Please design the skin over our bench coater's top, front and chin, 30 a year.

Datum: chamber axis x=y=0, bench z=0, mm. Two side walls, 510 over their outsides, carry it. Their edges run from (y223,z288) through (-253.7,288) and (-334.1,107.4) to (-288.8,29), corners R16.

The chamber plate's Ø320 rim rests on top with 250 N: spigot Ø296, six M4 at R154.5 from 30°. Also through the top: Ø32 sleeve (-192,0), whose Ø43 flange pushes up underneath with up to about 180 N; Ø12 rods (-192,±35); M5 (-205.5,±35), (-178.5,±35); M8 sensor (-166,12); M6 earth screw (-168,73) and M4 bonding screw (-199,162), each with a toothed washer underneath; Ø28 plug (155,200); Ø20 terminal spigots, 17 across flats in x, (206,150), (206,192). An M4 earth stud is welded underneath at (-177,145), for the wires to the chamber plate and the back panel.

On the slope, from the sharp outer brow, y upward: drafted recesses 195x148 at (-75.5,-105) and 36x41 at (93,-138), 6 deep; 2.9 tapping screws at (-197.5,-30), (-197.5,-170), (46.5,-30), (46.5,-170), (182.6,-31.5), (153.4,-168.5).

One sheet of 2 mm DC01 covers top, slope and chin, so no seam shows at the brow or nose. It is laser cut flat with all its holes, bent twice, then welded to the walls and powder coated with them. The earth stud, and the lands under the toothed washers of the M6 and M4 earth screws, are masked from the powder, because paint there could break the earth. The bends are R18 outside, which is the walls' R16 plus the sheet.

The plate's hole is Ø297. That gives the spigot 0.5 mm all round and leaves a land 11.5 mm wide under the rim. 250 N on that ring is only 0.02 MPa. The sleeve's hole is Ø33, so its Ø43 flange still bears on 5 mm of sheet all round.

The terminals' holes have two flats, 17.3 mm apart, because a round hole would let the spigots turn when their nuts are tightened.

The two windows in the slope are 12 mm larger than the recess floors each way, which leaves room for the drafted walls. The screw holes are plain clearance holes, so the parts below can be aligned before they are tightened.

The model, in FreeCAD:

```python
"""Shell. Top, sloping front and chin in one sheet."""

import math
import FreeCAD as App
import Part
from FreeCAD import Vector


def sin(degrees):
    return math.sin(math.radians(degrees))


def cos(degrees):
    return math.cos(math.radians(degrees))


def tan(degrees):
    return math.tan(math.radians(degrees))


def polar(radius, angle, centre=(0, 0)):
    return (centre[0] + radius * cos(angle), centre[1] + radius * sin(angle))


def corners(width, height, centre=(0, 0)):
    return [(centre[0] + i * width / 2, centre[1] + j * height / 2) for i, j in ((-1, -1), (1, -1), (1, 1), (-1, 1))]


CLEAR = {2.5: 2.9, 3: 3.4, 4: 4.5, 5: 5.5, 6: 6.6, 8: 9, 10: 11}
CASE_W, CASE_BACK, CASE_FLOOR, CASE_TOP, BROW_Y = 510, 225, 28, 290, -255
SLOPE, SLOPE_L, CHIN, CASE_R = 24, 200, 30, 18  # the front leans back, the chin under it forward
SHEET = 2
NOSE = (BROW_Y - SLOPE_L * sin(SLOPE), CASE_TOP - SLOPE_L * cos(SLOPE))
CHIN_Y = NOSE[0] + (NOSE[1] - CASE_FLOOR) * tan(CHIN)
INNER_BACK = CASE_BACK - SHEET
UNDER_TOP = CASE_TOP - SHEET
TERMINALS = [(206, 150), (206, 192)]
TERMINAL_SPIGOT = 20
TERMINAL_FLATS = 17
SPARE_PORT, SPARE_PORT_D = (155, 200), 28
EARTH_STUD, BOND_STUD = (-168, 73), (-199, 162)
PANEL_AT = (-75.5, -105)
PANEL_POCKET = (195, 148)
USB_AT = (93, -138)
USB_POCKET = (36, 41)
WINDOW_ROOM = 12  # the steel behind a pocket is cut this much larger
BATTENS = [(-197.5, -100, 0), (46.5, -100, 0), (168, -100, -12)]
BATTEN_PITCH = 140
FASCIA_SCREWS = [polar(side * BATTEN_PITCH / 2, 90 + turn, (x, y)) for x, y, turn in BATTENS for side in (-1, 1)]
SPIGOT_D = 296
PLATE_SCREWS = [polar(154.5, 30 + 60 * k) for k in range(6)]
LIFT_X = -192
ROD_Y = 35
ROD_D = 12
EAR_SCREW = 13.5
EAR_SCREWS = corners(2 * EAR_SCREW, 2 * ROD_Y, (LIFT_X, 0))
FOOT_SLEEVE_D = 32
CLOSED_SENSOR = (-166, 12)


def outline(points, z=0):
    """A polygon at height z; a third number rounds that corner."""
    bends = []
    for before, point, after in zip(points[-1:] + points[:-1], points, points[1:] + points[:1]):
        a, p, b = [Vector(q[0], q[1], z) for q in (before, point, after)]
        if len(point) == 3:
            radius = point[2]
            u, v = (a - p).normalize(), (b - p).normalize()
            half = u.getAngle(v) / 2
            reach = radius / math.tan(half)
            middle = p + (u + v).normalize() * (radius / math.sin(half) - radius)
            bends.append((p + u * reach, middle, p + v * reach))
        else:
            bends.append((p,))
    edges = []
    for bend, following in zip(bends, bends[1:] + bends[:1]):
        if len(bend) == 3:
            edges.append(Part.Arc(*bend).toShape())
        edges.append(Part.LineSegment(bend[-1], following[0]).toShape())
    return Part.Face(Part.Wire(edges))


def rounded(points, radius):
    return [(*p, radius) for p in points]


def holes(d, points, z0, z1):
    return [Part.makeCylinder(d / 2, z1 - z0, Vector(x, y, z0)) for x, y in points]


def double_d(d, flats, height):
    barrel = Part.makeCylinder(d / 2, height)
    return barrel.common(Part.makeBox(flats, 2 * d, height, Vector(-flats / 2, -d, 0)))


def front_line(inset):
    """Brow, nose and foot of the case's side outline as (y, z), so far inside the skin."""
    brow = (BROW_Y + inset * tan((90 - SLOPE) / 2), CASE_TOP - inset, CASE_R - inset)
    nose = (*polar(inset / cos((SLOPE + CHIN) / 2), (CHIN - SLOPE) / 2, NOSE), CASE_R - inset)
    return [brow, nose, polar(inset, CHIN, (CHIN_Y, CASE_FLOOR))]


ON_SLOPE = App.Placement(Vector(0, BROW_Y, CASE_TOP), App.Rotation(Vector(1, 0, 0), 90 - SLOPE))
SIDEWAYS = App.Placement(Vector(0, 0, 0), App.Rotation(Vector(1, 1, 1), 120))  # x, y, z become y, z, x

section = [(INNER_BACK, CASE_TOP), *front_line(0), *front_line(SHEET)[::-1], (INNER_BACK, UNDER_TOP)]
shell = outline(section, -CASE_W / 2).extrude(Vector(0, 0, CASE_W)).transformed(SIDEWAYS.toMatrix())

top_holes = [(SPIGOT_D + 1, [(0, 0)]), (CLEAR[4], [*PLATE_SCREWS, BOND_STUD]), (CLEAR[6], [EARTH_STUD]),
             (FOOT_SLEEVE_D + 1, [(LIFT_X, 0)]), (ROD_D + 1, [(LIFT_X, -ROD_Y), (LIFT_X, ROD_Y)]), (CLEAR[5], EAR_SCREWS),
             (CLEAR[8], [CLOSED_SENSOR]), (SPARE_PORT_D, [SPARE_PORT])]
cutters = []
for d, points in top_holes:
    cutters += holes(d, points, UNDER_TOP, CASE_TOP)
for x, y in TERMINALS:
    cutters.append(double_d(TERMINAL_SPIGOT + 0.5, TERMINAL_FLATS + 0.3, SHEET).translated(Vector(x, y, UNDER_TOP)))

slope_cutters = []
for (width, height), centre in ((PANEL_POCKET, PANEL_AT), (USB_POCKET, USB_AT)):
    window = rounded(corners(width + WINDOW_ROOM, height + WINDOW_ROOM, centre), 8)
    slope_cutters.append(outline(window, -2 * SHEET).extrude(Vector(0, 0, 4 * SHEET)))
slope_cutters += holes(CLEAR[3], FASCIA_SCREWS, -SHEET - 1, 1)
cutters += [cutter.transformed(ON_SLOPE.toMatrix()) for cutter in slope_cutters]

result = shell.cut(cutters)
Part.show(result)
```
